We need the lower end cap of a small 7,000 rpm motor spindle, 150 a year. It carries the lower bearing above and an encoder below.

Datum: the joint with the motor housing, on the spindle axis.
- Housing: 70 outside, bore 48, four M4 threads on a 60 circle at 45°.
- Bearing: 28 outside, 8 wide, lower face 2.5 below the datum. Its outer ring must slide. A wave spring (22.6 inside, 27.4 outside, 1.5 high in use, 40 N) pushes it up.
- Shaft through the middle: up to 12.
- Encoder: mounting face 12 below the datum, two M2.5 screws on a 40 circle at 0° and 180°.
- A bell, 70 outside and bore 50, meets the cap 10 below the datum and must be centred. Three M3 screws come up through it on a 60 circle, the first at 90°.

Worst radial load at the bearing is 45 N, after a wafer breaks. Room temperature, dry.

Three things must share one axis: housing, bearing and bell. So I turn the cap from 6061 and cut the bearing seat and both spigots in one chucking. The spigots are 47.97 and 49.97, 0.03 under their bores.

The seat is 28.02, which leaves the outer ring 0.02 to slide under the spring. It runs from 4 below the datum to the top of the 6 mm upper spigot, deep enough for spring and bearing. A 22 bore leaves a ledge under the spring and clears the shaft by at least 5 a side.

The flange is 10 thick. The four M4 heads sink into 8 mm counterbores, because the bell covers that face; 3.6 of metal stays under each head. The bell's M3 threads go right through the flange. The encoder's M2.5 threads are blind, 7 deep from the face of the 2 mm lower spigot, on which it sits. The screw holes are drilled after turning, from below.

The part in OpenSCAD (millimetres):

```openscad
// Bottom cap. Carries the lower bearing above and the encoder below. Origin: the face that meets the housing.

$fn = 180;
eps = 0.01;

CLEAR_M4 = 4.5;
PITCH_M2_5 = 0.45;
COUNTERBORE_M4 = 8;
TAP_RUN_OUT = 3;   // in pitches
DRILL_POINT = 0.3; // in diameters
EDGE = 0.5;        // chamfer on turned edges
SLIP = 0.02;
MOTOR_D = 70;
MOTOR_PCD = 60;
SPIGOT_L = 6;
SPIGOT_PLAY = 0.03;
BOTTOM_CAP_T = 10;
CAP_SCREW_GRIP = 3.6;
CAP_BORE = 22;
HOUSING_BORE = 48;
BEARING_D = 28;
LOWER_SEAT_H = -4;
BELL_BORE = 50;
BELL_SPIGOT = 2;
ENCODER_PCD = 40;
ENCODER_THREAD_L = 7;

function circle_of(pcd, count, start = 0) =
    [for (k = [0 : count - 1]) pcd / 2 * [cos(start + 360 * k / count), sin(start + 360 * k / count)]];

MOTOR_SCREWS = circle_of(MOTOR_PCD, 4, 45);
BELL_SCREWS = circle_of(MOTOR_PCD, 3, 90);
ENCODER_SCREWS = circle_of(ENCODER_PCD, 2);

r = MOTOR_D / 2;
spigot = (HOUSING_BORE - SPIGOT_PLAY) / 2;
seat = (BEARING_D + SLIP) / 2;
bore = CAP_BORE / 2;
pilot = (BELL_BORE - SPIGOT_PLAY) / 2;
under = -BOTTOM_CAP_T;
nose = -BOTTOM_CAP_T - BELL_SPIGOT;

// Holes from height z up into the piece; a blind one ends in the drill's point.
module drill(places, z, d, depth, blind = false) {
    for (p = places)
        translate([p.x, p.y, z])
            rotate_extrude()
                polygon([
                    [0, -eps], [d / 2, -eps], [d / 2, depth],
                    [0, depth + (blind ? DRILL_POINT * d : 0)]
                ]);
}

// Blind metric threads, with the tap drill three pitches deeper.
module tap(places, z, d, pitch, depth) {
    drill(places, z, d - pitch, depth + TAP_RUN_OUT * pitch, blind = true);
    drill(places, z, d, depth);
}

// Half section (radius, height) of the turned piece.
module turned() {
    rotate_extrude()
        polygon([
            [bore, nose], [pilot - EDGE, nose], [pilot, nose + EDGE], [pilot, under],
            [r, under], [r, 0], [spigot, 0],
            [spigot, SPIGOT_L - EDGE], [spigot - EDGE, SPIGOT_L],
            [seat + EDGE, SPIGOT_L], [seat, SPIGOT_L - EDGE],
            [seat, LOWER_SEAT_H], [bore, LOWER_SEAT_H]
        ]);
}

difference() {
    turned();
    drill(MOTOR_SCREWS, under, CLEAR_M4, BOTTOM_CAP_T + eps);
    drill(MOTOR_SCREWS, under, COUNTERBORE_M4, BOTTOM_CAP_T - CAP_SCREW_GRIP);
    drill(BELL_SCREWS, under, 3, BOTTOM_CAP_T + eps); // M3
    tap(ENCODER_SCREWS, nose, 2.5, PITCH_M2_5, ENCODER_THREAD_L);
}
```
